- Job: one of two landing supports under a 150 g camera quadcopter, one on each side.
- Datum: craft's centre on the floor, z up, x outboard.
- The body offers two seats at z 55.5. Each has a pocket about 4.4 x 3.8 mm, 5.3 deep, at (38.2, ±35), and a hole for a 1.7 mm thread-forming screw at (31.8, ±35).
- A camera hangs between the supports and turns within 25 mm of the centre plane; stay clear of it.
- Worst landing: 15 N on one support, straight down or sideways at floor level.
- Used on floors, grass and paving. 200,000 a year.

A sideways landing governs, because the floor is 55.5 mm below the seats. The skid should bend and come back, so I choose polypropylene, injection moulded as one loop of two legs and a rail.

The legs grow from 4.2 x 4.6 mm at the rail to 7.6 x 7.4 at the top, as the bending does. A channel along the inner side keeps the walls thin enough to cool evenly and lets the mould open sideways. It is narrowest, 2.3 mm, at 28 mm up. There 7.5 N a leg on a 28 mm lever gives about 19 MPa, against a yield near 30.

The rail runs 4.8 mm outboard of the pockets, which widens the stance. Each foot has a keyed peg, 4.2 x 3.6 and 5 mm high, that takes the side load, and a lug with a 1.9 mm hole for the screw. Peg and screw share the moment that tips the foot.

The model, in FreeCAD:

```python
"""Skid. Origin: the floor under the middle of the rail; +X is outboard."""

import math
import FreeCAD as App
import Part
from FreeCAD import Vector

DRAFT = 0.6
BIG = 1.7  # thread-forming screws
CLEAR = {BIG: 1.9}
SOCKET_XY = 35
SOCKET_Z = 55.5
TRACK = 86
LEG = [(6.3, 0, 36.2, 4.2, 4.6), (14, 0.3, 36.1, 4.4, 4.8), (28, 1.4, 35.8, 5, 5.3), (42, 3.1, 35.4, 6.2, 6.2), (54, 4.8, SOCKET_XY, 7.6, 7.4)]  # z, inward, y, wide, long
SKID_CHANNEL = [2.5, 2.4, 2.3, 2.6, 4]  # its width at each of those heights, least where a knock bends the leg most
SKID_WEB, TOE, TOE_Y = 1.4, (0.6, 7), 27.5
SKID_PEG, SKID_PEG_HIGH = (4.2, 3.6), 5
SKID_SCREW_X = 31.8


def tan(degrees):
    return math.tan(math.radians(degrees))


def plan(wide, long, radius, at=(0, 0, 0)):
    """The outline of a rectangle with round corners."""
    x, y, r = wide / 2, long / 2, radius
    k = r * (1 - math.sqrt(0.5))
    edges = [
        Part.LineSegment(Vector(r - x, -y, 0), Vector(x - r, -y, 0)),
        Part.Arc(Vector(x - r, -y, 0), Vector(x - k, k - y, 0), Vector(x, r - y, 0)),
        Part.LineSegment(Vector(x, r - y, 0), Vector(x, y - r, 0)),
        Part.Arc(Vector(x, y - r, 0), Vector(x - k, y - k, 0), Vector(x - r, y, 0)),
        Part.LineSegment(Vector(x - r, y, 0), Vector(r - x, y, 0)),
        Part.Arc(Vector(r - x, y, 0), Vector(k - x, y - k, 0), Vector(-x, y - r, 0)),
        Part.LineSegment(Vector(-x, y - r, 0), Vector(-x, r - y, 0)),
        Part.Arc(Vector(-x, r - y, 0), Vector(k - x, k - y, 0), Vector(r - x, -y, 0)),
    ]
    return Part.Wire([e.toShape() for e in edges]).translated(Vector(*at))


def drafted(wide, long, radius, at, root, tip, draft=DRAFT):
    """Extrudes a rounded rectangle from the height root to the height tip, narrowing by the draft."""
    inset = abs(tip - root) * tan(draft)
    return Part.makeLoft([
        plan(wide, long, radius, (*at, root)),
        plan(wide - 2 * inset, long - 2 * inset, radius - inset, (*at, tip)),
    ], True, True)


def straight(outline, low, high):
    return Part.Face(outline).translated(Vector(0, 0, low)).extrude(Vector(0, 0, high - low))


def leg_section(wide, long, channel=SKID_CHANNEL[0]):
    """Rounded section of a skid, with the channel on its inner side."""
    mouth, floor, deep = channel / 2, channel / 2 - 0.3, wide - SKID_WEB
    points = [(-wide, -mouth), (-wide / 2, -mouth), (deep - wide / 2, -floor), (deep - wide / 2, floor), (-wide / 2, mouth), (-wide, mouth), (-wide, -mouth)]
    groove = Part.Face(Part.makePolygon([Vector(x, y, 0) for x, y in points]))
    return Part.Face(plan(wide, long, 0.31 * wide)).cut(groove).Faces[0]


knee_z, _, knee_y, rail_wide, rail_high = LEG[0]
top_z, inward, top_y, top_wide, top_long = LEG[-1]
bend = knee_z - rail_high / 2
screw_x = SKID_SCREW_X - TRACK / 2

leg = Part.makeLoft([
    leg_section(wide, long, channel).OuterWire.translated(Vector(-x, y, z))
    for (z, x, y, wide, long), channel in zip(LEG, SKID_CHANNEL)
], True, False, False, 8)

section = leg_section(rail_wide, rail_high)
knee = section.translated(Vector(0, knee_y, knee_z)).revolve(Vector(0, knee_y - bend, knee_z), Vector(-1, 0, 0), 90)
rail = section.rotated(Vector(0, 0, 0), Vector(1, 0, 0), -90)
rail = rail.translated(Vector(0, bend - knee_y, rail_high / 2)).extrude(Vector(0, 2 * (knee_y - bend), 0))

toe = straight(plan(rail_wide / 2 + TOE[0], TOE[1], 0.5, (-rail_wide / 4 - TOE[0] / 2, TOE_Y, 0)), 0.05, 0.95)

# foot plate and its lug
foot = straight(plan(top_wide + 0.6, top_long + 0.6, 2.6, (-inward, top_y, 0)), top_z, SOCKET_Z)
lug_r = 4.6 / 2
a, b = Vector(-inward, top_y + lug_r, 0), Vector(screw_x, top_y + lug_r, 0)
c, d = Vector(screw_x, top_y - lug_r, 0), Vector(-inward, top_y - lug_r, 0)
lug = Part.Wire([
    Part.LineSegment(a, b).toShape(),
    Part.Arc(b, Vector(screw_x - lug_r, top_y, 0), c).toShape(),
    Part.LineSegment(c, d).toShape(),
    Part.LineSegment(d, a).toShape(),
])
foot = foot.fuse(straight(lug, top_z, SOCKET_Z)).removeSplitter()
foot = foot.cut(Part.makeCylinder(CLEAR[BIG] / 2, SOCKET_Z - top_z, Vector(screw_x, top_y, top_z)))

peg = drafted(*SKID_PEG, 0.9, (-inward, top_y), SOCKET_Z, SOCKET_Z + SKID_PEG_HIGH)
peg = peg.makeChamfer(0.4, [e for e in peg.Edges if e.CenterOfMass.z > SOCKET_Z + SKID_PEG_HIGH - 0.01])

half = [leg, knee, toe, foot, peg]
other_half = [s.mirror(Vector(0, 0, 0), Vector(0, 1, 0)) for s in half]
result = rail.multiFuse(half + other_half).removeSplitter()
Part.show(result)
```
